We need the floor and both side walls of a battery box for indoor use, 2,000 a year, at most 514 mm wide. Measured from the box's middle, front face and underside, the end sheets and lid rim fit between walls 437 apart, the rear sheet ends at 745, and the next box bears on the lid, which lies flush with the wall tops at 250 on the rim welded to the walls; M6 foot screws pass the floor at x ±195, y 68 and 721, and each wall takes handles centred at y 200 and 570, height 172, on four M5 screws at ±26 along and ±7.5 up. Two rows of cells, 88 kg in all, stand between y 110 and 695, centred at x ±100, two boxes above press down with 2.5 kN, each handle pulls with up to 620 N, and the electronics in the front 110 mm need air through the walls without a fan, at IP20.

The floor carries the cells and the walls carry the stack, so I make them from one sheet of 1.5 mm DC01, punched and then folded to a U. This needs no weld along the lower corners. The walls are 440 mm apart outside. At the level with the most holes, two boxes above give 2,500 / (2 × 663 × 1.5) = 1.3 MPa.

Three ribs under each row, 550 mm long and 3 mm high, stiffen the floor lengthwise and give the cells flat seats 12 mm wide. The turret press that punches the holes also forms them. Their sides slope at 45°, which thins the sheet to about 1.1 mm; steeper sides would stretch it further.

Each wall has sixteen air slots of 60 × 3 mm beside the electronics. Eight are low and eight high, so warm air leaves at the top and draws cool air in below. At 3 mm they are far narrower than the 12.5 mm probe of IP20. Screw holes are 7 mm for the feet and 5.5 mm for the handles.

The part in build123d (millimetres):

```python
"""Tub."""

from build123d import *

WIDTH, LENGTH, HEIGHT = 440, 745, 250
SHEET = 1.5
CLEAR = {3: 3.4, 4: 4.5, 5: 5.5, 6: 7, 8: 9}  # screw holes
MEMBER_Y = (68, 721)
SOCKETS = [(x, y) for x in (-195, 195) for y in MEMBER_Y]
BAY_W, BAY_L, BAY_FRONT, BAY_Z, DIVIDER_W = 178, 585, 110, 190, 22
BAY_X = (DIVIDER_W + BAY_W) / 2
BAY_Y = BAY_FRONT + BAY_L / 2
ROWS = (-BAY_X, BAY_X)
RIB_W, RIB_L, RIB_H, RIB_R = 12, 550, 3, 5
RIBS = [(row + x, BAY_Y) for row in ROWS for x in (-55, 0, 55)]
RAIL_H = 36
HANDLE_Y, HANDLE_Z, HANDLE_HOLES = (200, 570), BAY_Z - RAIL_H / 2, [(x, z) for x in (-26, 26) for z in (-7.5, 7.5)]
AIR_SLOT, AIR_Y, AIR_Z = (60, 3), 68, [z + 6 * k for z in (28, 168) for k in range(8)]


def folded(t, *points):
    """Section of sheet t thick, bent along its centre line."""
    with BuildSketch() as section:
        with BuildLine():
            FilletPolyline(*points, radius=1.5 * t)
        trace(line_width=t)
    return section.sketch


side = (WIDTH - SHEET) / 2
with BuildPart() as tub:
    with BuildSketch(Plane.XZ):
        add(folded(SHEET, (-side, HEIGHT), (-side, SHEET / 2), (side, SHEET / 2), (side, HEIGHT)))
    extrude(amount=LENGTH, dir=(0, 1, 0))
    for level, mode in ((SHEET, Mode.ADD), (0, Mode.SUBTRACT)):  # embossed ribs under the cells
        with BuildSketch(Plane.XY.offset(level)):
            with Locations(*RIBS):
                RectangleRounded(RIB_W + 2 * RIB_H, RIB_L + 2 * RIB_H, RIB_R + RIB_H)
        extrude(amount=RIB_H, taper=45, mode=mode)
    with Locations(*SOCKETS):
        Hole(CLEAR[6] / 2)
    with BuildSketch(Plane.YZ):
        with Locations(*[(y, HANDLE_Z) for y in HANDLE_Y]), Locations(*HANDLE_HOLES):
            Circle(CLEAR[5] / 2)
        with Locations(*[(AIR_Y, z) for z in AIR_Z]):
            SlotOverall(*AIR_SLOT)
    extrude(amount=WIDTH, both=True, mode=Mode.SUBTRACT)

result = tub.part
```
